Two equal frames, left and right, make the landing gear of a spraying drone. Sizes are from the machine's centre at arm height; x points to this frame's side.

- Clamps with a 22 mm bore, 22 mm wide, hold it at (100, ±168, -44).
- Both ends meet the other frame at x 0, in sleeves of 22.3 mm bore and 70 mm length. M4 screws cross them fore and aft, 20 mm from the joint.
- The ground is at -490.
- A tank, 236 mm wide and 640 mm long, hangs between the frames.
- The feet touch the ground at least 450 mm apart, both ways, and stand steady on slightly humped soil.
- In a hard landing each of this frame's two feet takes 190 N.
- 600 frames a year.

The frame is one bent tube, 22 x 1.5 mm, with no welds to weaken it. From the sleeves it runs out through the clamps, slopes down and outward, and drops to the ground at x 267. That leaves ample room beside the tank.

At the clamp a foot's load gives 190 x 167 mm = 32 N m, or 68 MPa in bending and about 75 with the twist. Aged 6061 bears roughly three times that.

Along the ground the tube rises by 57 mm in the middle, so the machine stands on four separate feet and straddles a hump. The feet are 534 mm apart across the machine and reach just over 500 mm along it.

All bends share a 55 mm radius, so one die does them. In full temper the tube might crack at that radius, so it is bent in T4 and then aged to T6. Cross holes of 4.5 mm take the sleeve screws.

CAD program (OpenSCAD, mm):

```openscad
// Leg frame.

$fn = 96;

CLEAR_M4 = 4.5;  // clearance hole
ARM_Z = 490;
LEG_D = 22;
LEG_WALL = 1.5;
LEG_BEND = 55;
LEG_Y = 168;
LEG_Z = -44;
LEG_X = 267;
FOOT_Y = 312;
FOOT_Z = LEG_D / 2 - ARM_Z;
LEG_HALF = [
    [1, LEG_Y, LEG_Z],
    [150, LEG_Y, LEG_Z],
    [LEG_X, FOOT_Y, -259],
    [LEG_X, FOOT_Y, FOOT_Z],
    [LEG_X, 150, FOOT_Z],
    [LEG_X, 52, -422]
];
LEG_PATH = concat(
    LEG_HALF,
    [for (i = [len(LEG_HALF) - 1 : -1 : 0]) let (p = LEG_HALF[i]) [p[0], -p[1], p[2]]]
);
COUPLER_BOLT = 20;
BEND_STEP = 2.5;  // degrees per facet along a bend
eps = 0.1;

function unit(v) = v / norm(v);

// [point, tangent] pairs round the bend at corner p, from direction u to v
function bend_stations(p, u, v, r) =
    let (
        a = acos(u * v),
        n = unit(v - u * (u * v)),
        centre = p - u * r * tan(a / 2) + n * r,
        steps = ceil(a / BEND_STEP)
    )
    [for (k = [0 : steps])
        let (t = a * k / steps)
        [centre + r * (u * sin(t) - n * cos(t)), u * cos(t) + n * sin(t)]];

// The whole path with rounded corners, lengthened by extra at both ends
function stations(points, r, extra) =
    let (
        last = len(points) - 1,
        dirs = [for (i = [0 : last - 1]) unit(points[i + 1] - points[i])]
    )
    concat(
        [[points[0] - extra * dirs[0], dirs[0]]],
        [for (i = [1 : last - 1])
            each bend_stations(points[i], dirs[i - 1], dirs[i], r)],
        [[points[last] + extra * dirs[last - 1], dirs[last - 1]]]
    );

// Carry the section's x axis from tangent t0 to t1 without twist
function carry(x, t0, t1) = x - (t0 + t1) * ((x * t1) / (1 + t0 * t1));

module swept_rod(points, bend, d, extra = 0) {
    path = stations(points, bend, extra);
    last = len(path) - 1;
    n = $fn;
    axes = [for (x = unit(cross(path[0][1], [0, 0, 1])), i = 0;
                 i <= last;
                 x = carry(x, path[i][1], path[min(i + 1, last)][1]), i = i + 1) x];
    skin = [for (i = [0 : last])
        let (x = axes[i], y = cross(path[i][1], x))
        for (j = [0 : n - 1])
            path[i][0] + d / 2 * (x * cos(360 * j / n) + y * sin(360 * j / n))];
    sides = [for (i = [0 : last - 1], j = [0 : n - 1])
        let (a = i * n + j, b = i * n + (j + 1) % n)
        each [[a, a + n, b + n], [a, b + n, b]]];
    ends = [
        [for (j = [0 : n - 1]) j],
        [for (j = [n - 1 : -1 : 0]) last * n + j]
    ];
    polyhedron(points = skin, faces = concat(sides, ends), convexity = 10);
}

module swept_tube(points, bend, outside, bore) {
    difference() {
        swept_rod(points, bend, outside);
        swept_rod(points, bend, bore, eps);
    }
}

difference() {
    swept_tube(LEG_PATH, LEG_BEND, LEG_D, LEG_D - 2 * LEG_WALL);
    for (s = [-1, 1])
        translate([COUPLER_BOLT, s * LEG_Y, LEG_Z])
            rotate([-90, 0, 0])
                cylinder(h = 2 * LEG_D, d = CLEAR_M4, center = true);
}
```
